- Side wall of a cover box round the front drives and electrics of a field vehicle. The box is lifted into place from below, with the drives already fitted.
- Datum: the front axle line. The wall's outer face must lie less than 205 mm from the vehicle's middle, where a wheel's leg begins.
- It joins a bent sheet that forms floor and front. The floor's underside is 45 mm below the axle and ends 213 mm behind it. The front face is 248 mm ahead, with a 100 mm outside radius between.
- A bearing tube, 70 mm in diameter, passes through the wall on the axle line.
- A drive's mounting plate, 136 mm wide, crosses over the axle, its underside 202 mm up.
- The box hangs from a rail whose underside is 220 mm up. M8 bolts come down 225 mm from the vehicle's middle, 180 mm ahead of the axle and 155 mm behind.
- Splash, stones; 100 a year.

The wall only covers and hangs, so 1.5 mm DC01 is enough, laser cut and folded. Its outer face is 203 mm from the middle, 2 mm inside the limit.

Lifting the box past a fixed bearing tube decides the shape. A slot 76 mm wide runs from the top edge down past the axle line and ends in a round. It leaves 3 mm round the tube and a 7 mm strip below, which gets its stiffness from the floor welded to it. A notch 150 mm wide and 6 mm deep in the top edge clears the mounting plate.

The outline follows the floor sheet, with the 100 mm radius at the lower front. The upper front corner is cut away and rounded.

Two tabs, 44 mm wide, rise past the top edge and fold outward under the rail. Their 9 mm holes meet the bolts, so no brackets have to be welded on.

CAD program (FreeCAD, mm):

```python
"""Box side near."""

import math

import FreeCAD as App
import Part
from FreeCAD import Vector

WHEEL_R = 325
WHEELBASE = 770
AXLE_Y = WHEELBASE / 2
RAIL, RAIL_X, RAIL_Z = 30, 225, 560
RAIL_UNDER = RAIL_Z - RAIL / 2
HALF_W = RAIL_X + RAIL / 2
BOX_W, BOX_T, BOX_FRONT, BOX_REAR = 406, 1.5, -633, -172
BOX_Z, BOX_TOP, BOX_R, BOX_BEND = 280, 530, 100, 2
BOX_BOLT_Y, BOX_TAB_W, BOX_SLOT_W = (-565, -230), 44, 76
BOX_NOTCH, BOX_CORNER_W, BOX_CORNER_H = (150, 6), 48, 22
CLEAR = {3: 3.4, 4: 4.5, 5: 5.5, 6: 6.6, 8: 9, 10: 11}
Z = Vector(0, 0, 1)


def lines(*points):
    return Part.makePolygon([Vector(*p) for p in points]).Edges


def arc(start, middle, end):
    return [Part.Arc(Vector(*start), Vector(*middle), Vector(*end)).toShape()]


def folded(x, y, low, top, end, radius, thick):
    """The section of a folded sheet, up from low and out to end, with the bend's inner radius."""
    outer = radius + thick
    cx, cz, k = x + radius, top - outer, math.sqrt(0.5)
    edges = lines((cx, y, top), (end, y, top), (end, y, top - thick), (cx, y, top - thick))
    edges += arc((cx, y, top - thick), (cx - k * radius, y, cz + k * radius), (x, y, cz))
    edges += lines((x, y, cz), (x, y, low), (x - thick, y, low), (x - thick, y, cz))
    edges += arc((x - thick, y, cz), (cx - k * outer, y, cz + k * outer), (cx, y, top))
    return Part.Face(Part.Wire(edges))


def make_box_side_far():
    t, x, under, top = BOX_T, BOX_W / 2, BOX_Z - WHEEL_R, BOX_TOP - WHEEL_R
    front, rear, tab = BOX_FRONT + AXLE_Y, BOX_REAR + AXLE_Y, RAIL_UNDER - WHEEL_R - t / 2
    x0, k = x - t, math.sqrt(0.5)
    slot, notch, notch_z = BOX_SLOT_W / 2, BOX_NOTCH[0] / 2, top - BOX_NOTCH[1]
    corner_y, corner_z, corner_r = front + 0.8 * BOX_CORNER_W, top - BOX_CORNER_H, BOX_CORNER_H - 2

    outline = arc(
        (x0, front, under + BOX_R),
        (x0, front + BOX_R * (1 - k), under + BOX_R * (1 - k)),
        (x0, front + BOX_R, under),
    )
    outline += lines(
        (x0, front + BOX_R, under), (x0, rear, under), (x0, rear, top), (x0, notch, top),
        (x0, notch, notch_z), (x0, slot, notch_z), (x0, slot, 0),
    )
    # the slot slides up over the axle tube
    outline += arc((x0, slot, 0), (x0, 0, -slot), (x0, -slot, 0))
    outline += lines(
        (x0, -slot, 0), (x0, -slot, notch_z), (x0, -notch, notch_z), (x0, -notch, top),
        (x0, corner_y, top), (x0, corner_y, corner_z + corner_r),
    )
    outline += arc(
        (x0, corner_y, corner_z + corner_r),
        (x0, corner_y - corner_r * (1 - k), corner_z + corner_r * (1 - k)),
        (x0, corner_y - corner_r, corner_z),
    )
    outline += lines((x0, corner_y - corner_r, corner_z), (x0, front, corner_z), (x0, front, under + BOX_R))
    side = Part.Face(Part.Wire(outline)).extrude(Vector(t, 0, 0))

    for y in BOX_BOLT_Y:
        bolt_y = y + AXLE_Y
        section = folded(x, bolt_y - BOX_TAB_W / 2, top - 1, tab + t / 2, HALF_W - 1, BOX_BEND, t)
        side = side.fuse(section.extrude(Vector(0, BOX_TAB_W, 0))).removeSplitter()
        side = side.cut(Part.makeCylinder(CLEAR[8] / 2, 2 * t, Vector(RAIL_X, bolt_y, tab - t), Z))
    return side


side = make_box_side_far().mirror(Vector(0, 0, 0), Vector(1, 0, 0))

result = side
Part.show(result)
```
